Round each end of a warehouse robot runs a low wall that closes the chassis edge and carries a rubber safety edge; two per robot make 3,000 a year. From the robot's centre and the floor, it follows a base plate (z 26 to 30) whose edge lies 531.5 mm out at the bowed end (R863.5), 401.5 mm at the sides and R63.5 at the corners, and it ends against wheel housings at x 114. The safety edge covers z 25 to 55 and is held by six M4 screws at z 40 (y ±109 and ±308 on the end, x 310 on each side) with a lead at y 0, the plastic shell starts at z 70, bracing ribs meet the front wall's inside at x 139 and 241, and an obstacle may press with 2.0 kN.

A long strip of constant section that only curves in plan suits flat bar, rolled the easy way. I take S355 bar of 43 x 3 mm with rounded edges, so nothing sharp faces the floor or a hand. Stock bar is 40 or 45 mm wide, so this one is slit from 3 mm coil and its edges are dressed round. It stands from z 25 to 68, which leaves 2 mm below the shell, so the shell never has to fit over it.

An obstacle that meets the safety edge's full height pushes about 10 mm above the base plate's top. Spread over 100 mm of length it bends the bar with 20 N m: 20,000 / (100 x 3²/6) = 133 MPa. One that catches only the safety edge's top, at z 55, has a lever of 25 mm: 50 N m and 333 MPa. S355 bears that too, but only just, as it yields at 355 MPa.

The bar is welded to the base plate's edge and butts on the wheel housings. Six 4.5 mm holes take the safety edge's screws, and an 8 mm hole in the middle passes its lead. They are drilled in a jig after rolling, because rolling would shift them.

The model, in CadQuery:

```python
"""Skirt."""

from math import asin, atan2, cos, degrees, hypot, radians, sin
import cadquery as cq

BODY_X, BODY_Y = 538, 408  # half length and half width over the plastic shell
BOW_R, CORNER_R, CORNER_FLAT = 870, 70, 5
BOW_X = BODY_X - BOW_R
FLOOR_GAP = 25
EDGE_BREAK = 0.5  # on cut edges that a hand meets
BUMPER_H = 30
BUMPER_FROM = 250
LEAD_HOLE = 8
SKIRT_INSET, SKIRT_T, SKIRT_TOP = 3.5, 3, 68
HOUSING_R = 112
HOUSING_T = 2
CLEAR = {3: 3.4, 4: 4.5, 5: 5.5, 6: 6.6, 8: 9, 10: 11}


def polar(r, angle, x=0, y=0):
    return (x + r * cos(radians(angle)), y + r * sin(radians(angle)))


def on_bow(y, z, inset=0):
    """The plane on the front bow at y and z: its normal points outward, its y upward."""
    angle = degrees(asin(y / BOW_R))
    return cq.Plane(
        origin=(*polar(BOW_R - inset, angle, BOW_X), z),
        xDir=(*polar(1, angle + 90), 0),
        normal=(*polar(1, angle), 0),
    )


BUMPER_Z = FLOOR_GAP + BUMPER_H / 2
BUMPER_SEATS = [on_bow(y, BUMPER_Z, SKIRT_INSET + SKIRT_T) for y in (-310, -110, 110, 310)] + [
    cq.Plane(
        origin=(BUMPER_FROM + 60, side * (BODY_Y - SKIRT_INSET - SKIRT_T), BUMPER_Z),
        xDir=(1, 0, 0),
        normal=(0, side, 0),
    )
    for side in (1, -1)
]
BUMPER_LEAD = on_bow(0, BUMPER_Z, SKIRT_INSET)


def plan(inset, start):
    """The front part of the outline from above, set in by inset, from x = start on:
    straight sides, round corners and a bowed end."""
    angle = degrees(
        asin((BODY_Y - CORNER_R) / hypot(BOW_R - CORNER_R, CORNER_FLAT)) - atan2(CORNER_FLAT, BOW_R - CORNER_R)
    )
    a = polar(BOW_R - inset, angle, BOW_X)
    b = polar(CORNER_FLAT, angle + 90, *a)
    c = (b[0] - (CORNER_R - inset) * cos(radians(angle)), BODY_Y - inset)
    return (
        cq.Workplane("XY", origin=(0, 0, FLOOR_GAP))
        .moveTo(start, -c[1])
        .lineTo(c[0], -c[1])
        .tangentArcPoint((b[0], -b[1]), relative=False)
        .lineTo(a[0], -a[1])
        .threePointArc((BODY_X - inset, 0), a)
        .lineTo(*b)
        .tangentArcPoint(c, relative=False)
        .lineTo(start, c[1])
        .close()
    )


def rim(inset, thickness, start, height):
    """The front part of a wall that follows the outline, from x = start on."""
    return plan(inset, start).extrude(height).cut(plan(inset + thickness, start).extrude(height))


skirt = (
    rim(SKIRT_INSET, SKIRT_T, HOUSING_R + HOUSING_T, SKIRT_TOP - FLOOR_GAP)
    .faces("|Z")
    .edges("not <X")
    .fillet(EDGE_BREAK)
)
for seat in BUMPER_SEATS:
    skirt = skirt.cut(cq.Workplane(seat).circle(CLEAR[4] / 2).extrude(10, both=True))
skirt = skirt.cut(cq.Workplane(BUMPER_LEAD).circle(LEAD_HOLE / 2).extrude(10, both=True))

result = skirt
```
